A racing quadcopter's camera needs a housing that holds its aim and takes the knocks. Datum: the camera's tilt axis, on the centre line, x rearward, mm. The deck lies 4.5 below.

- Camera: body 22 square, 26.9 over its side bosses, lens 17.2 across and 23 ahead of the axis. Each side has an M2 thread on the axis and one 10 from it, 11 degrees behind the upright when the camera looks 23 degrees upward.
- The pilot sets any aim from 25 to 35 degrees upward, and it must stay.
- The lens must not strike first in a crash.
- The 2 mm deck has 2 mm holes at (-7.5, ±15.2), and holes at (10.5, ±12.4) for 2.2 x 6.5 tapping screws from below. Under the camera, which dips below the deck's surface, it is open: 23.2 wide from x = -13 to 8, and 15 wide from there to 13.
- Two battery leads, 2.8 thick, leave rearward just above the deck.
- Propellers sweep to 21.7 from the centre line. The battery starts 29 behind the axis. Height limit: 30 above the axis.
- 3,000 a year.

The camera pivots between two cheeks whose inner faces leave 0.1 to 0.2 mm beside its bosses, so tightening the screws clamps it without bending much. Countersunk holes take the pivot screws. Above them the lock screws run in arc slots, 2.2 mm wide and 10 mm from the axis. They allow 23 to 40 degrees, wider than asked.

The snout points 27 degrees upward. Its window is 18.2 mm wide, half a millimetre clear of the lens on each side, and 24.6 mm tall for the swing. The lens stays just behind the snout's bowed face at both ends of travel, so the pod meets a flat obstacle first.

PA6 with a 1.4 mm wall is light and tough. Ahead of the cheeks, where the pegs stand, the sides thicken to over 3 mm and may show sink marks. The pod is moulded, and slides form the holes in the cheeks. Two pegs locate it on the deck. Two bosses in the rear corners have pilot holes 13 mm deep, and the screws use 4.5 mm of them. A rear window, 14 x 7.4 mm, passes the battery leads.

The model, in build123d:

```python
"""Camera pod."""

import functools
import math
from build123d import *

M2_HOLE = 2.2
PEG_D = 1.6
PEG_L = 1.3
DRAFT = 0.75
PIVOT_H = 4.5
TILT_RANGE = 17
LOCK_R, LOCK_LEAN = 10, 11  # the lock screw's distance from the pivot, and its lean behind the upright
SNOUT_TILT, POD_WALL, CHEEK, POD_DRAFT = 27, 1.4, 15.1, 0.6
POD = [  # along the snout's axis: station, half width, bottom, top, widest line, fullness, lean of the upper half
    (-25.2, 10.3, -11, 14.8, 1.5, 2.5, 0), (-23, 10.8, -13, 14.9, -0.5, 2.6, 0), (-21, 11.5, -16.9, 14.9, -3.5, 2.8, 0.4),
    (-18.5, 12.5, -20, 15.1, -7, 3.1, 1), (-15, 14.2, -22, 16, -9, 3.8, 1.6), (-10, 15.9, -23, 16.7, -11, 5.2, 1.3),
    (-3.5, 17.1, -23, 16.5, -11, 7, 1.5), (5, 17.1, -23, 15.4, -11, 8, 1.5), (18, 17.1, -23, 13.6, -11, 8, 1.5)]
SNOUT_TIP, SNOUT_BOW, SNOUT_LIP = -24.7, 50, 0.6
POD_BACK, POD_BACK_R, POD_STEP = 14.6, 1, (-6.6, -3.6)
LENS_WINDOW, LENS_WINDOW_UP = (24.6, 18.2, 8.4), 1.4
LEAD_WINDOW, POD_SCREW, POD_PEG = (14, 7.4), (10.5, 12.4), (-7.5, 15.2)
POD_BOSS_D, POD_PILOT, POD_PILOT_L = 4.4, 1.8, 13
PIVOT_HEAD_D = 4.4
UP = (Align.CENTER, Align.CENTER, Align.MIN)
DOWN = (Align.CENTER, Align.CENTER, Align.MAX)


def both(half):
    """A closed outline from its half at y >= 0."""
    return [*half, *((x, -y, r) for x, y, r in half[::-1] if y)]


def pair(x, y):
    return [(x, y), (x, -y)]


def path(corners, closed=True):
    """Lines and tangent arcs through corners (x, y, radius)."""
    points, edges, ends = [Vector(c[:-1]) for c in corners], [], []
    for k, p in enumerate(points):
        if not (r := corners[k][-1]):
            ends.append((p, p))
            continue
        a, b = (points[k - 1] - p).normalized(), (points[(k + 1) % len(points)] - p).normalized()
        half = math.radians(a.get_angle(b)) / 2
        ends.append((p + a * (r / math.tan(half)), p + b * (r / math.tan(half))))
        edges.append(Edge.make_three_point_arc(ends[-1][0], p + (a + b).normalized() * (r / math.sin(half) - r), ends[-1][1]))
    edges += [Edge.make_line(a[1], b[0]) for a, b in zip(ends, ends[1:] + ends[:closed]) if (a[1] - b[0]).length > 1e-6]
    return Wire(edges)


def grown(corners, by):
    """The corners of a closed outline, moved outward by so much."""
    points, out = [Vector(c[:2]) for c in corners], []
    sense = math.copysign(1, sum(a.cross(b).Z for a, b in zip(points, points[1:] + points[:1])))
    for k, p in enumerate(points):
        a, b = (p - points[k - 1]).normalized(), (points[(k + 1) % len(points)] - p).normalized()
        q = p + (a + b).cross(Vector(0, 0, sense)) * (by / (1 + a.dot(b)))
        out.append((q.X, q.Y, corners[k][2] and max(corners[k][2] + by * sense * math.copysign(1, a.cross(b).Z), 0.2)))
    return out


def region(corners, by=0):
    """The face inside a closed outline, looking up."""
    face = Face(path(grown(corners, by)))
    return face if face.normal_at().Z > 0 else -face


def eased(rows, count, measured):
    """Rows at even steps on curves that pass through the given ones and never overshoot them."""
    steps = [math.dist(a[:measured], b[:measured]) for a, b in zip(rows, rows[1:])]
    rates = [[(v - u) / h for u, v in zip(a, b)] for a, b, h in zip(rows, rows[1:], steps)]
    slopes = [rates[0], *([2 * p * q / (p + q) if p * q > 0 else 0 for p, q in zip(a, b)] for a, b in zip(rates, rates[1:])), rates[-1]]
    out = []
    for i in range(count):
        s, k = i * sum(steps) / (count - 1), 0
        while k < len(steps) - 1 and s > steps[k]:
            s, k = s - steps[k], k + 1
        t, h = s / steps[k], steps[k]
        out.append([(1 + 2 * t) * (1 - t) ** 2 * a + t * (1 - t) ** 2 * h * p + t * t * (3 - 2 * t) * b + t * t * (t - 1) * h * q
                    for a, b, p, q in zip(rows[k], rows[k + 1], slopes[k], slopes[k + 1])])
    return out


def slope(height, degrees=DRAFT):
    return height * math.tan(math.radians(degrees))


def drafted(corners, z, height, degrees=DRAFT, by=0):
    """A prism on an outline at z that narrows by the draft as it rises (or, with a negative height, as it sinks)."""
    prism = Solid.extrude(Pos(0, 0, z) * region(corners, by), (0, 0, height))
    sides = [face for face in prism.faces() if abs(face.normal_at().Z) < 0.5]
    return prism.draft(sides, Plane((0, 0, z), z_dir=(0, 0, height)), degrees)


def oblong(x, y, length, width, r=0, turn=0):
    """The corners of a rectangle round x, y."""
    return [(*tuple((Location((x, y, 0), (0, 0, turn)) * Location((u * length / 2, v * width / 2))).position)[:2], r) for u, v in ((1, 1), (-1, 1), (-1, -1), (1, -1))]


def pegs(places, d=PEG_D):
    with BuildPart() as peg:
        with Locations(places):
            Cone(d / 2 - 0.1, d / 2, PEG_L, align=DOWN)
    return peg.part


SNOUT = Plane.XY.rotated((0, SNOUT_TILT, 0))


def pod_ring(s, half, low, high, mid, full, lean):
    points = []
    for k in range(32):
        c, n = math.cos(k * math.pi / 16), math.sin(k * math.pi / 16)
        power, reach = (full, high - mid) if c > 0 else (2.4, mid - low)
        r = (abs(c) ** power + abs(n) ** power) ** (-1 / power)
        points.append(Vector(s, (half - lean * max(c * r, 0) ** 2) * n * r, mid + reach * c * r))
    return SNOUT * Wire([Edge.make_spline(points[16:] + points[:16], periodic=True, parameters=list(range(33)))])


@functools.cache
def pod_body(inset):
    """The pod's outside, or with an inset the room inside it."""
    rows = [(s + inset * 0.7, w - inset * 0.9, low + inset * 0.9, high - inset, *rest) for s, w, low, high, *rest in POD[2 * bool(inset):]]
    cheek, back = CHEEK - inset, POD_BACK - inset
    flare = [(-30, cheek, 0)] if inset else [(-30, 19, 0), (POD_STEP[0] - 2.5, 19, 0), (POD_STEP[1], cheek, 1)]
    with BuildPart() as body:
        add(Solid.make_loft([pod_ring(*row) for row in eased(rows, 22, 3)]))
        add(drafted(both([*flare, (back, cheek, 2.4 - inset)]), -PIVOT_H, 35, POD_DRAFT), mode=Mode.INTERSECT)
        if not inset:
            with Locations(SNOUT.location * Location((SNOUT_TIP + SNOUT_BOW, 0, LENS_WINDOW_UP), (90, 0, 0))):
                Cylinder(SNOUT_BOW, 50, mode=Mode.INTERSECT)
            rim = min(body.faces().filter_by(GeomType.CYLINDER), key=lambda face: face.center().X)
            fillet(rim.edges(), SNOUT_LIP)
            fillet([edge for edge in body.edges().filter_by(GeomType.BSPLINE) if edge.center().X > POD_BACK - 2.4], POD_BACK_R)
    return body.part


@functools.cache
def lens_window():
    with BuildPart() as cut:
        with BuildSketch(Plane(SNOUT.from_local_coords((-16.5, 0, LENS_WINDOW_UP)), x_dir=SNOUT.z_dir, z_dir=-SNOUT.x_dir)):
            RectangleRounded(*LENS_WINDOW)
        extrude(amount=10)
    return cut.part


def cheek_holes(side):
    """The countersunk pivot hole, and the arc in which the lock screw swings."""
    face = Plane((0, side * (CHEEK - 2.5), 0), x_dir=(1, 0, 0), z_dir=(0, side, 0))
    with BuildPart() as cut:
        with BuildSketch(face):
            Circle(M2_HOLE / 2)
            SlotArc(Edge.make_circle(LOCK_R, start_angle=-side * 90 + side * (LOCK_LEAN + TILT_RANGE / 2) - TILT_RANGE / 2 + 0.5,
                                     end_angle=-side * 90 + side * (LOCK_LEAN + TILT_RANGE / 2) + TILT_RANGE / 2 - 0.5), M2_HOLE)
        extrude(amount=4)
        with Locations(face.offset(2.5 - PIVOT_HEAD_D / 2 + 0.5 - 0.1)):
            Cone(0.5, 3, 2.5, align=UP)
    return cut.part


def lead_window():
    return drafted(oblong(POD_BACK, 0, 6, LEAD_WINDOW[0]), -PIVOT_H, LEAD_WINDOW[1], 3)


def pod_room():
    """The room for the camera and the window for the battery leads, less the two screw bosses in the rear corners."""
    with BuildPart() as room:
        add(pod_body(POD_WALL))
        add([drafted(oblong(x, y, POD_BOSS_D + 2, POD_BOSS_D + 2, 2), -PIVOT_H, 22, -POD_DRAFT) for x, y in pair(POD_SCREW[0] + 1, POD_SCREW[1] + 1)], mode=Mode.SUBTRACT)
        with Locations([(x, y, -PIVOT_H) for x, y in pair(*POD_SCREW)]):
            Cone(POD_PILOT / 2 + 0.03, POD_PILOT / 2 + 0.03 - slope(POD_PILOT_L, POD_DRAFT), POD_PILOT_L, align=UP)
        add(lead_window())
    return room.part


with BuildPart() as pod:
    add(pod_body(0))
    add(pod_room(), mode=Mode.SUBTRACT)
    add(lens_window(), mode=Mode.SUBTRACT)
    add([cheek_holes(1), cheek_holes(-1)], mode=Mode.SUBTRACT)
    add(pegs([(x, y, -PIVOT_H) for x, y in pair(*POD_PEG)]))

result = pod.part
```
